Between the two wrist joints of a hand-led arm sits one short link. Datum: the upper axis, along x (outward); z is up.

- Upper servo: discs 19.2 mm across, faces at x = ±18.5, four M3 threads each on a 14 mm circle. One disc is the driven horn, whose centre screw has a 5.6 mm head that stands 0.9 mm proud; the other is the idler, which can slide out along its pivot. Its nose sweeps a radius of 14.5 mm. The link must turn 60° back and forward.
- Lower servo: shaft front to back at x = 3.5, z = -66. Case 24.7 mm wide, 32 mm deep, tail up to z = -30.9. On each face a pad 12 mm wide stands 1.5 mm proud, up to z = -33. M2 pilots lie 10.25 mm to each side of its middle, 29 mm above the shaft on one face and 32.8 mm on the other.
- A sleeve, 40.8 x 25.5 mm inside, slides up over the lower seat and stops at z = -24.
- The hand pulls with 100 N, and its offset grip adds up to 5.4 N·m front to back at the lower shaft.
- Room temperature, indoors. Make 200 a year.

The two shafts cross at right angles with little height between them, so the link is a thick floor with cheeks above and a servo seat below. The floor is a disc of 28 mm radius and 8 mm thick, cut flat at the cheeks' outer faces.

The cheeks are 7.5 mm thick and 24 mm wide. The outer one carries 100 x 22 / 37 = 59 N, or 0.3 MPa in a straight pull. That is little enough to print the part upright, with this pull across the layers, so that disc faces and seat become plain walls. Material is PLA.

Ribs on both sides of the upper servo's nose rise to z = -11. They are hollowed to a radius of 15.4 mm, which leaves 0.9 mm round the nose.

The lower case is held through two prongs, 4 mm thick, by four M2 screws. The moment loads one face most: (5400 / 32 + 50) / 2 = 109 N a screw. That point needs a pull test.

The model, in CadQuery:

```python
"""Wrist fork."""

import math
import cadquery as cq

WRIST_LENGTH = 66
WRIST_OFFSET = 3.5
SERVO_TAIL = 35.1
SERVO_FACE = 16
PAD_W = 12
PAD_H = 1.5
PAD_END = 33
CASE_HOLE_Y = 10.25
CASE_HOLE_FRONT = 29
CASE_HOLE_REAR = 32.8
DISC_D = 19.2
DISC_FACE = 18.5
DISC_PCD = 14
FIT = 0.2
LEAD_IN = 0.6
RIB_FOOT, RIB_CREST, RIB_L, RIB_RAMP = 1.6, 0.8, 11, 2  # crush ribs bridge the FIT under the case screws, and give where a print is tight
FORK_PLAY = 0.4  # a fork is so much wider than the discs; its screws then draw the idler out along its pivot
PILOT_D, SEAT_H, SEAT_W, SEAT_HALF = DISC_D + FIT, 0.7, 2, 35  # the hollow in which a disc lands, and its rim
M3_CLEAR, M3_HEAD, M3_FLOOR = 3.4, 5.9, 3.5
M2_CLEAR = 2.4
GROOVE_W, GROOVE_DEPTH, GROOVE_DRAFT = 6, 1.4, 35  # lets a cheek pass the domed 5.6 head of the horn's centre screw
CHEEK_R = 11.5
CHEEK_EDGE = 1.4
LINK_W, PRONG_OUT, PRONG_TIP, PRONG_BEVEL = 25, 20.2, 17.7, 4  # the two prongs that hold a servo
SLEEVE_W = 32.6
SLEEVE_SEAT = 21.8
WRIST_SLEEVE = (16, 42)
WRIST_CHEEK_T, WRIST_DISC_R, WRIST_DISC_TOP, WRIST_DISC_BEVEL = 7.5, 28, 16, 5
CRADLE_W, CRADLE_TOP, NOSE_SWEEP = 29, 11, 15.4
DISC_HOLE = DISC_PCD / math.sqrt(2)  # side of the square of horn holes
CHEEK_FACE = DISC_FACE + FORK_PLAY / 2


def frame(origin, x, z):
    return cq.Location(cq.Plane(origin, x, z))


J7_SERVO = frame((WRIST_OFFSET, 0, -WRIST_LENGTH), (0, 0, 1), (0, -1, 0))
DISC_FACES = [frame((s * CHEEK_FACE, 0, 0), (0, s, 0), (s, 0, 0)) for s in (-1, 1)]
CASE_SCREWS = [cq.Plane((x, y, s * SERVO_FACE), (1, 0, 0), (0, 0, s))
               for s, x in ((1, CASE_HOLE_FRONT), (-1, CASE_HOLE_REAR))
               for y in (-CASE_HOLE_Y, CASE_HOLE_Y)]


def disc_seat():
    """A curved shoulder on a cheek's inner face, z = 0: the fork slides on until the disc lies in it."""
    r = PILOT_D / 2
    return (
        cq.Workplane("XZ")
        .polyline([(r, 0), (r, -SEAT_H), (r + SEAT_W - SEAT_H, -SEAT_H), (r + SEAT_W, 0)])
        .close()
        .revolve(2 * SEAT_HALF, (0, 0, 0), (0, 1, 0))
        .rotate((0, 0, 0), (0, 0, 1), -90 - SEAT_HALF)
    )


def cheek(radius, drop, thick):
    """A round-ended cheek on a disc at z = 0, reaching down y to its fork."""
    # room for the horn's centre screw
    groove = (
        cq.Workplane("XY")
        .center(0, CHEEK_R / 2)
        .slot2D(CHEEK_R + GROOVE_W, GROOVE_W, 90)
        .extrude(GROOVE_DEPTH, taper=GROOVE_DRAFT)
    )
    return (
        cq.Workplane("XY")
        .moveTo(-radius, -drop)
        .lineTo(-radius, 0)
        .threePointArc((0, radius), (radius, 0))
        .lineTo(radius, -drop)
        .close()
        .extrude(thick)
        .faces(">Z").edges("not <Y").fillet(CHEEK_EDGE)
        .faces("<Z").edges("not <Y").chamfer(LEAD_IN)
        .faces(">Z").workplane(origin=(0, 0, 0))
        .rarray(DISC_HOLE, DISC_HOLE, 2, 2)
        .cboreHole(M3_CLEAR, M3_HEAD, thick - M3_FLOOR)
        .cut(groove)
        .union(disc_seat())
    )


def servo_room():
    """What a servo sweeps as it slides in tail first."""
    case = cq.Workplane("XY").box(
        SERVO_TAIL + FIT, 2 * SLEEVE_W, 2 * (SERVO_FACE + FIT), centered=(False, True, True))
    pads = cq.Workplane("XY").box(
        PAD_END + 1, PAD_W + 4 * FIT, 2 * (SERVO_FACE + PAD_H + 2 * FIT), centered=(False, True, True))
    return case.union(pads)


def prongs(sleeve):
    """The seat of a servo: a floor behind its tail and a prong on each face, over which the sleeve slides."""
    start, end = max(sleeve[0], PRONG_TIP), sleeve[1]
    # lead-in for the servo's tail
    mouth = SERVO_FACE + FIT
    lead_in = (
        cq.Workplane("XZ")
        .polyline([(start, -mouth - LEAD_IN), (start + 3 * LEAD_IN, -mouth),
                   (start + 3 * LEAD_IN, mouth), (start, mouth + LEAD_IN)])
        .close()
        .extrude(LINK_W, both=True)
    )
    seat = (
        cq.Workplane("XY", origin=(start, 0, 0))
        .box(end - start, LINK_W, 2 * PRONG_OUT, centered=(False, True, True))
        .edges("|Z and <X").chamfer(PRONG_BEVEL)
        .faces("<X").edges("|Y").chamfer(LEAD_IN)
        .cut(servo_room())
        .cut(lead_in)
    )
    # a rib along x through each case screw; both ends are ramps
    for at in CASE_SCREWS:
        rib = (
            cq.Workplane(at)
            .rect(RIB_L, RIB_CREST)
            .workplane(offset=FIT)
            .rect(RIB_L + 2 * RIB_RAMP, RIB_FOOT)
            .loft(ruled=True)
        )
        seat = seat.union(rib)
    for at in CASE_SCREWS:
        seat = seat.cut(cq.Workplane(at).circle(M2_CLEAR / 2).extrude(SLEEVE_SEAT - SERVO_FACE))
    return seat


def make_wrist_fork():
    shoulder, out = WRIST_LENGTH - WRIST_SLEEVE[1], CHEEK_FACE + WRIST_CHEEK_T
    fork = (
        cq.Workplane("XZ")
        .polyline([(0, -WRIST_DISC_TOP), (0, -shoulder), (WRIST_DISC_R - WRIST_DISC_BEVEL, -shoulder),
                   (WRIST_DISC_R, WRIST_DISC_BEVEL - shoulder), (WRIST_DISC_R, -WRIST_DISC_TOP)])
        .close()
        .revolve(360, (0, 0, 0), (0, 1, 0))
        .intersect(cq.Workplane("XY").box(2 * out, 4 * out, 2 * shoulder))
    )
    link = cq.Workplane("XY", origin=(WRIST_OFFSET, 0, -shoulder)).box(
        LINK_W, 2 * PRONG_OUT + 2, shoulder - WRIST_DISC_TOP, centered=(True, True, False))
    fork = fork.union(link)

    side = cheek(CHEEK_R + 0.5, WRIST_DISC_TOP, WRIST_CHEEK_T).val()
    for face in DISC_FACES:
        fork = fork.union(cq.Workplane(obj=side.moved(face)))

    # ribs on both sides of the servo's nose
    foot, crest = CRADLE_W / 2 + 3, CRADLE_W / 2 - 2
    cradle = (
        cq.Workplane("YZ")
        .polyline([(foot, -WRIST_DISC_TOP), (crest, -CRADLE_TOP), (-crest, -CRADLE_TOP), (-foot, -WRIST_DISC_TOP)])
        .close()
        .extrude(CHEEK_FACE + LEAD_IN, both=True)
        .cut(cq.Workplane("YZ").circle(NOSE_SWEEP).extrude(2 * CHEEK_FACE, both=True))
    )
    fork = fork.union(cradle)

    return fork.union(cq.Workplane(obj=prongs(WRIST_SLEEVE).val().moved(J7_SERVO)))


result = make_wrist_fork()
```
